Closing the back of a robot joint's motor, this plate holds the rear shaft bearing and carries brake, encoder and circuit board. Datum is the motor housing's rim, Ø72 outside and Ø60 inside, with eight M3 tie screws on Ø66 at 22° and every 45° on. The bearing, 20 x 32 x 7, reaches from 3.1 mm before the rim to 3.9 mm behind it; a 0.6 mm wave washer behind it needs a stop. A Ø22.5 hub turns through the middle. The coils end 4 mm before the rim. On a back face 6 mm behind the rim stand three M3 posts on Ø48 at 60°, 180° and 300°, and M2 screw pairs 21 mm out and 18 mm apart, centred on 120° and 240°. A Ø7 brake guide enters at 120°, 20.5 mm out, and takes blows of 1 kN. Motor wires need a Ø5 hole at 0°, 23.5 mm out. 600 a year.

The bearing must run true to the motor's bore, so spigot and bearing seat are turned in line. 6061-T6 is light and takes the small threads.

A Ø59.99 spigot, 2 mm long, centres the plate and stays 2 mm off the coils. The flange is 6 mm thick, so with the spigot every thread and the guide get 8 mm of depth.

The Ø32 seat ends at a lip 1.5 mm thick with a Ø29 hole. The lip backs the wave washer, which preloads the bearing, and leaves the hub free.

The guide's Ø7 hole comes within 20.5 - 3.5 - 16 = 1 mm of the bearing seat. It is therefore reamed for a bonded guide, because a press fit would bulge that thin wall into the bearing. The tie screws pass through plain 3.4 mm holes, and the M3 and M2 holes are tapped right through.

CAD program (CadQuery, mm):

```python
"""Bearing plate 20. z = 0 is its back face and +z points away from the motor; the motor housing's rim lies at z = -6."""

from math import cos, radians, sin
import cadquery as cq

CLEAR = {2: 2.4, 3: 3.4, 4: 4.5, 5: 5.5, 6: 6.6}
EDGE = 0.3
SPIGOT_PLAY = 0.01
BEARINGS = {"6700": (10, 15, 4), "6701": (12, 18, 4), "6802": (15, 24, 5), "6803": (17, 26, 5), "6804": (20, 32, 7)}  # bore, outside, width

CAN_WALL = 6
PLATE_T = 6
PLATE_SPIGOT = 2
PLATE_LIP = 1.5
POST_ANGLES, POST_PCD = (60, 180, 300), 48
BRAKE_ANGLE = 120
HEAD_ANGLE = 240
PIN_RADIUS = 20.5
LEG_SPAN = 18
LEG_RADIUS = 21
LEAD_RADIUS = 23.5
LEAD_HOLE = 5
GUIDE_D = 7

stator_d = 60
tie_angles = range(22, 360, 45)
bearing_d = BEARINGS["6804"][1]
can_d = stator_d + 2 * CAN_WALL
tie_pcd = stator_d + CAN_WALL


def polar(d, angles):
    return [(d / 2 * cos(radians(a)), d / 2 * sin(radians(a))) for a in angles]


def beside(angles, radius, span):
    """Two places astride each of these rays."""
    return [(radius * cos(radians(a)) - y * sin(radians(a)), radius * sin(radians(a)) + y * cos(radians(a)))
            for a in angles for y in (-span / 2, span / 2)]


spigot = cq.Workplane("XY").circle((stator_d - SPIGOT_PLAY) / 2).extrude(-PLATE_T - PLATE_SPIGOT)

plate = (
    cq.Workplane("XY")
    .circle(can_d / 2)
    .extrude(-PLATE_T)
    .faces("<Z").edges().chamfer(EDGE)
    .union(spigot)
    # bearing seat, with a lip at the back
    .faces("<Z").workplane(origin=(0, 0, 0))
    .cboreHole(bearing_d - 3, bearing_d, PLATE_T + PLATE_SPIGOT - PLATE_LIP)
    .faces("<Z or >Z").edges().chamfer(EDGE)
)

# Tie screws, board posts, solenoid and read head, the brake pin's guide, motor lead.
result = (
    plate.faces(">Z").workplane(origin=(0, 0, 0))
    .pushPoints(polar(tie_pcd, tie_angles)).hole(CLEAR[3])
    .pushPoints(polar(POST_PCD, POST_ANGLES)).hole(3)
    .pushPoints(beside([BRAKE_ANGLE, HEAD_ANGLE], LEG_RADIUS, LEG_SPAN)).hole(2)
    .pushPoints(polar(2 * PIN_RADIUS, [BRAKE_ANGLE])).hole(GUIDE_D)
    .pushPoints([(LEAD_RADIUS, 0)]).hole(LEAD_HOLE)
)
```
